- A gas-tight chamber round a 6 mm sorbent tube. It heats the tube to 350 °C and leads the vapour into a chromatograph inlet.
- Datum: the tube's axis; z up from the inlet's top face.
- Tube: foot at z = 14. Its adapter rests at z = 70 on a cone from 6.5 to 7.9 mm.
- Above: a cool head with rubber seals. It receives this piece in a 9.1 mm bore, z = 66 to 70.
- Heater: a coil of 8.5 mm bore, pushed on from below, z = 1 to 61.
- Inlet: a seat 11 mm wide and 6 deep, then a 4 mm bore. A graphite ring, 3.8 mm inside, must be pressed to 5.5 mm.
- Helium at 3 bar.
- Make 300 a year.

Hot sample vapour should meet one clean surface with no joint, so the chamber is a single piece of 316, 82 mm long, turned from bar.

The 6.5 mm bore stops 1 mm below the tube's foot and continues at 2.5 mm. Outside, 8.5 mm fits the heater coil and leaves a 1 mm wall. At z = 0.5 a shoulder presses the graphite ring to 5.5 mm through a loose stainless washer, 10.8 mm wide, 3.9 mm inside and 1 mm thick. Below it a 3.8 mm spigot runs to z = -12, well inside the heated inlet, so no cold gap remains.

The shoulder alone is too narrow for the ring: 8.5 mm in an 11 mm seat leaves 1.25 mm all round, through which the graphite escapes. The washer leaves 0.1 mm. It is loose because a fixed collar of its width would bar the way to the heater coil, so it goes on the spigot after the coil.

The head's rubber seals must stay cool. From z = 61 to 66 the wall is therefore thinned to 0.5 mm. With 300 K across it, this neck passes 16 × 11 mm² × 300 / 5 mm, about 11 W. A 1 mm wall would pass twice that.

A 9 mm collar on top is brazed into the head. The slender spigot is turned last, held short.

From cold to 350 °C the heated length grows by 61 mm × 17 × 10⁻⁶ /K × 330 K, about 0.34 mm. The inlet stands on the floor of its well, 72 mm below the ring, and when as hot it rises by 72 mm × 17 × 10⁻⁶ /K × 330 K, about 0.40 mm. Together they crush the ring by another 0.74 mm. Graphite springs back little, so under a rigidly held head the ring is loose when cold, and helium leaks. The head's designer is therefore asked to hold it down through disc springs that press the ring to 5.5 mm and can then give another 0.8 mm. With the ring at 5.5 mm and cold, the head's flange must stand 0.8 mm clear of the plate under it, or the plate takes the springs' force instead of the ring as this settles. The chamber can follow the ring down that far, since its coil ends 1 mm above the inlet.

The part in build123d (millimetres):

```python
"""Desorber liner. The chamber round the tube, heated down to its shoulder; this presses the packing through a loose washer, and the spigot ends inside the hot inlet. The thin neck keeps the heat from the head."""

from build123d import *

UP = (0, 0, 1)
RIGHT = (1, 0, 0)
REAR = (0, 1, 0)
TUBE_BORE = 6.5
TUBE_SEAT = 56
DESORBER_TUBE_Z = 14
CHAMBER_D = 8.5
CHAMBER_NECK = 7.5
CHAMBER_COLLAR = (9, 4)
CHAMBER_HEATER_Z = (1, 61)


def facing(way, spot):
    return Plane(spot, RIGHT if abs(way[0]) < 0.9 else REAR, way).location


def round_body(*profile):
    """A solid of revolution about z; the profile is (diameter, z), closed along the axis unless it is a ring."""
    with BuildPart() as body:
        with BuildSketch(Plane.XZ):
            Polygon(*[(d / 2, z) for d, z in profile], align=None)
        revolve(axis=Axis.Z)
    return body.part


def turned(*profile, at=(0, 0, 0), way=UP, mode=Mode.ADD):
    add(facing(way, at) * round_body(*profile), mode=mode)


def bore(way, spots, *profile):
    """Holes that open toward way; the profile is (diameter, depth) from the mouth inward."""
    tool = round_body((0, -profile[0][1]), *[(d, -depth) for d, depth in profile], (0, -profile[-1][1]))
    add([facing(way, spot) * tool for spot in spots], mode=Mode.SUBTRACT)


def drill(way, spots, d, depth, lead_in=0):
    bore(way, spots, *([(d + 2 * lead_in, 0), (d, lead_in)] if lead_in else [(d, 0)]), (d, depth))


def tube_seat(spot, depth):
    """The cone on which the adapter stands, and the bore under it."""
    drill(UP, [spot], TUBE_BORE, depth, 0.7)


LINER_TOP = DESORBER_TUBE_Z + TUBE_SEAT
LINER_FOOT, LINER_SHOULDER, LINER_SPIGOT, LINER_OUTLET = -12, 0.5, 3.8, 2.5  # the washer, 1 thick, lies between the shoulder and the packing

(collar, deep), neck = CHAMBER_COLLAR, CHAMBER_HEATER_Z[1]
with BuildPart() as liner:
    turned((LINER_OUTLET, LINER_FOOT), (LINER_SPIGOT - 0.4, LINER_FOOT), (LINER_SPIGOT, LINER_FOOT + 0.5), (LINER_SPIGOT, LINER_SHOULDER), (CHAMBER_D - 0.4, LINER_SHOULDER), (CHAMBER_D, LINER_SHOULDER + 0.5),
           (CHAMBER_D, neck), (CHAMBER_NECK, neck), (CHAMBER_NECK, LINER_TOP - deep), (collar, LINER_TOP - deep), (collar, LINER_TOP - 0.2), (collar - 0.4, LINER_TOP), (LINER_OUTLET, LINER_TOP))
    tube_seat((0, 0, LINER_TOP), TUBE_SEAT + 1)

result = liner.part
```
